Inside a grease valve, a 3.95 mm push rod passes down through a seat washer to open a valve; this part keeps its lower end central while grease flows up past it. Heights are from the washer's top face, on which the guide stands. The washer's hole is 3.5 mm. The surrounding bore is 11.5 mm and narrows to 10.5 mm at a height of 11.15 mm. The rod has its full diameter from 5 mm up and a 2.5 mm tip below that, and it slides 2.1 mm downward. A spring of 8.4 mm outside diameter and 1.2 mm wire stands on the guide and presses it down with 46 to 58 N. The grease way should be larger than the 4.7 mm² round the rod's tip in the washer. 10,000 a year are needed, working in grease at 517 bar.

Pressure surrounds the guide on all sides, so it carries little more than the spring's 58 N. That allows sintered steel, pressed to shape, which asks for one outline through the whole length.

The outside is 11.3 mm, a loose fit in the 11.5 mm bore, so the guide drops in and needs no fastening. It is 10 mm long, which leaves 1.15 mm below the shoulder and guides the full rod over 5 mm at rest and 7 mm when pushed. The hole is 4.1 mm.

Three flutes, 2 mm wide, run out from the hole to a radius of 3.8 mm. Together they open 9.7 mm². The spring's wire stands over their outer ends, but about 5.9 mm² lies inside the coil, still more than the way round the rod's tip. At least 1.85 mm of wall remains outside the flutes.

The model, in CadQuery:

```python
"""Rod guide. It stands loose on the seat, held down by the rod's spring; the flutes pass the grease."""

import cadquery as cq

GUIDE_BORE = 11.5
GUIDE_D, GUIDE_L, GUIDE_HOLE, FLUTES, FLUTE_W, FLUTE_R = GUIDE_BORE - 0.2, 10, 4.1, 3, 2, 3.8

profile = (
    cq.Sketch()
    .circle(GUIDE_D / 2)
    .circle(GUIDE_HOLE / 2, mode="s")
    .parray(FLUTE_R / 2, 0, 360, FLUTES)
    .slot(FLUTE_R - FLUTE_W, FLUTE_W, mode="s")
)

result = cq.Workplane("XY").placeSketch(profile).extrude(GUIDE_L)
```
